- The standing leg of an L-shaped arm that tilts heavy work. Datum: the tilt axis.
- Behind: a hub 320 across with a 119.75 pilot, 14 long. It has twelve M20 threads on a circle of 180, and a 16 mm dowel that stands out 8, 125 below the axis. A rotary union 92 across, which feeds the hoses, comes through hub and leg to 1 past the leg's front.
- In front: a beam 442 wide and 80 deep is welded on, its underside 643 below the axis. Above it, two ribs 30 thick and 107 deep are welded on at ±203. Hoses run down between them.
- Load: 38 kN m bends the leg forward over its whole length below the hub. With the arm tilted 90 degrees, the same moment twists the leg instead.
- Nothing may lie more than 700 from the axis, to leave room for a foot.
- The mill takes 1 m.
- 30 a year.

A single 50 mm plate makes the leg, 442 wide to match the beam and 843 high. Its lower corners lie 680 from the axis. Alone it would bear 38 kN m / 184 cm³ = 206 MPa. With the ribs the section is 4,140 cm⁴, and the plate's back sees about 39 MPa, the ribs' front edges about 105. Twist asks more of the plate: the open section has a torsion constant of 2,034 cm⁴, so 38 kN m × 50 mm / 2,034 cm⁴ = 93 MPa of shear. S355 this thick yields in shear at about 193, so it holds.

The thickness also lets the M20 heads sink 21 into the front, clear of the hoses, with 28 of steel left under them.

The hub seats in a spot face 322 across and 1 deep, so only that area must be flat. The 120 bore takes the pilot, and runs right through to let the union out, with 14 to spare all round. The dowel has a 16.5 hole, since the pilot does the centring.

The S355 blank is plasma-cut, then milled from both sides before welding, while it still fits the machine. Four 6.6 holes hold it down there. The top corners are rounded to R120.

CAD program (build123d, mm):

```python
"""Upright. The origin is on the tilt axis, at the plate's back; y is up on the machine, and z, named UP here, points to the front."""

import math
from functools import cache
from build123d import *

UP = (0, 0, 1)
DOWN = (0, 0, -1)
STANDING = (Align.CENTER, Align.CENTER, Align.MIN)
SIDES = (1, -1)
TILT_Z = 845
CLEAR = {4: 4.5, 5: 5.5, 6: 6.6, 8: 9, 10: 11, 12: 13.5, 16: 17.5, 20: 22, 24: 25}
POINT = 0.3  # height of a drill's point over its diameter
LEAD_IN = 1
CLAMP_HOLE = 6.6
HUB_D = 320
HUB_PILOT = (120, 14)
ARM_BOLTS = 12
ARM_BOLT_R = 90
ARM_HEAD = (33, 21)
ARM_DOWEL_R = 125
ARM_DOWEL_ROOM = (16.5, 12)
ARM_W = 442
ARM_Z = 202
UPRIGHT_T, UPRIGHT_TOP, UPRIGHT_R = 50, 1045, 120
SPOT_FACE, UPRIGHT_CLAMPS = (HUB_D + 2, 1), [(s * 168, y) for s in SIDES for y in (60, -500)]  # the hub's seat, and holes that hold the plate for milling


def at(origin, z=UP, x=None):
    return Location(Plane(origin, x_dir=x, z_dir=z))


def polar(r, angle):
    return r * math.cos(math.radians(angle)), r * math.sin(math.radians(angle))


def ring_angles(count, start=90):
    return [start + k * 360 / count for k in range(count)]


def half_section(*points):
    with BuildSketch(Plane.XZ) as section:
        Polygon(*points, align=None)
    return section.sketch


@cache
def drilled(d, depth):
    """A drilled hole down from z = 0, with its point."""
    with BuildPart() as hole:
        revolve(half_section((0, 0), (0, -depth - POINT * d), (d / 2, -depth), (d / 2, 0)), Axis.Z)
    return hole.part


ARM_HOLES = [polar(ARM_BOLT_R, a) for a in ring_angles(ARM_BOLTS, 180 / ARM_BOLTS)]
ARM_DOWEL_HOLE = (0, -ARM_DOWEL_R)

with BuildPart() as plate:
    with BuildSketch() as outline:
        with Locations((0, ARM_Z - TILT_Z)):
            Rectangle(ARM_W, UPRIGHT_TOP - ARM_Z, align=(Align.CENTER, Align.MIN))
        fillet(outline.vertices().group_by(Axis.Y)[-1], UPRIGHT_R)
        Circle(HUB_PILOT[0] / 2, mode=Mode.SUBTRACT)
    extrude(amount=UPRIGHT_T)
    Cylinder(SPOT_FACE[0] / 2, SPOT_FACE[1], align=STANDING, mode=Mode.SUBTRACT)
    chamfer(plate.faces().filter_by(Plane.XY).sort_by(Axis.Z)[1].inner_wires()[0].edges(), LEAD_IN)
    with Locations(*[(*p, UPRIGHT_T) for p in ARM_HOLES]):
        CounterBoreHole(CLEAR[20] / 2, ARM_HEAD[0] / 2, ARM_HEAD[1])
    with Locations(at((*ARM_DOWEL_HOLE, SPOT_FACE[1]), DOWN)):
        add(drilled(*ARM_DOWEL_ROOM), mode=Mode.SUBTRACT)
    with Locations(*UPRIGHT_CLAMPS):
        Hole(CLAMP_HOLE / 2)

result = plate.part
```
